On top of a screw fastening robot's ram lie a servo and its cables. This part closes their right side and the right half of the back; a left half meets it on the centre plane.

Take the centre plane, the joint with the front cover, and the ram's top face as zero. A lid overhead has its rim's underside at 87 mm height and reaches 52.5 mm to the side and 204 mm back, with 5 mm corners. Below the rim, the lid's spigot is 1.2 mm smaller all round and has M3 threads in its side, 5 and 135 mm back at 83 mm height. A bracket inside reaches 48 mm out from the centre plane. The cover carries no load but handling, in a dry hall, and comes off for service. 300 are made a year.

This is a shield that people see and touch, so I use 1.2 mm stainless 304, which needs no paint. The thickness equals the lid's step, and so the sheet lies on the spigot flush with the rim.

It is laser cut and bent once over a radius punch. The outside radius is 5 mm, as on the lid, and the inside radius of 3.8 mm fits the spigot's corner. The bend also stiffens the long side, which is fixed only along its top.

Two 3.4 mm holes take M3 screws into the lid. The sheet is 86.5 mm high, which leaves 0.3 mm above the ram and 0.2 mm under the rim. It stops 0.3 mm short of the front joint and 0.2 mm short of the centre plane, so the neighbouring covers cannot jam against it. Inside, the bracket keeps 3.3 mm of air.

The part in build123d (millimetres):

```python
"""Motor cover right. x counts from the centre plane, y backward from 87 mm ahead of the joint with the front cover, and z from 85 mm below the ram's top face."""

import math
from build123d import *

def shifted(pattern, da, db):
    return [(a + da, b + db) for a, b in pattern]


CLEAR = {3: 3.4, 4: 4.5, 5: 5.5, 6: 6.6, 8: 9, 10: 11}
SWIVEL_Y = -190
BEAM_H = 85
NOSE_Y = -103
HEAD_W, HEAD_H, HEAD_REAR_Y, HEAD_T, HEAD_CORNER = 105, 176, 101, 1.2, 5
LID_RIM = 4
HEAD_SCREW_H = 168
MOTOR_COVER_SCREWS_Y = (-98, 32)
GROMMETS, GROMMET_HOLE = [(y, 109) for y in (-28, 24, 76)], 36


def left(x, pattern):
    return [Pos(x, y, z) * Rot(0, -90, 0) for y, z in pattern]


def right(x, pattern):
    return [Pos(x, y, z) * Rot(0, 90, 0) for y, z in pattern]


def flanks(x, pattern):
    return left(-x, pattern) + right(x, pattern)


def drill(spots, d, depth):
    with Locations(*spots):
        Cylinder(d / 2, depth, align=(Align.CENTER, Align.CENTER, Align.MAX), mode=Mode.SUBTRACT)


def outline(corners):
    """A flat shape from its corners; a third number rounds that corner."""
    points = [c[:2] for c in corners]
    clockwise = sum(a[0] * b[1] - a[1] * b[0] for a, b in zip(points, points[1:] + points[:1])) < 0
    with BuildSketch(mode=Mode.PRIVATE) as shape:
        Polygon(*(points[::-1] if clockwise else points), align=None)
        for radius in sorted({c[2] for c in corners if len(c) > 2}):
            fillet([v for v in shape.vertices() if any(c[2:] == (radius,) and math.dist(c[:2], (v.X, v.Y)) < 1e-6 for c in corners)], radius)
    return shape.sketch


def along_z(shape, z0, z1, mode=Mode.ADD):
    extrude(Plane.XY.offset(z0) * shape, z1 - z0, dir=(0, 0, 1), mode=mode)


def folded(corners, t, r):
    """The edge of a bent sheet: the corners of its outer face, which lies t to the right of the inner one. Bends have the inside radius r."""
    ways = [(Vector(*b) - Vector(*a)).normalized() for a, b in zip(corners, corners[1:])]
    outer, inner = [], []
    for corner, a, b in zip(corners, ways[:1] + ways, ways + ways[-1:]):
        p = Vector(*corner) + Vector(-a.Y - b.Y, a.X + b.X) * (t / (1 + a.dot(b)))
        bend = round(a.cross(b).Z)
        outer.append((*corner, r + t * (bend > 0)) if bend else corner)
        inner.append((p.X, p.Y, r + t * (bend < 0)) if bend else (p.X, p.Y))
    return outline(outer + inner[::-1])


def motor_cover_screw_spots(half, z):
    return flanks(half, [(y - SWIVEL_Y, z) for y in MOTOR_COVER_SCREWS_Y])


side = 1

half, nose, rear = HEAD_W / 2, NOSE_Y - SWIVEL_Y + 0.3, HEAD_REAR_Y - SWIVEL_Y
with BuildPart() as cover:  # the halves meet at the back
    along_z(folded([(half, nose), (half, rear), (0.2, rear)], HEAD_T, HEAD_CORNER - HEAD_T), BEAM_H + 0.3, HEAD_H - LID_RIM - 0.2)
    drill(motor_cover_screw_spots(half, HEAD_SCREW_H), CLEAR[3], HEAD_T)
    if side < 0:
        mirror(about=Plane.YZ, mode=Mode.REPLACE)
        drill(left(-half, shifted(GROMMETS, -SWIVEL_Y, 0)), GROMMET_HOLE, HEAD_T)

result = cover.part
```
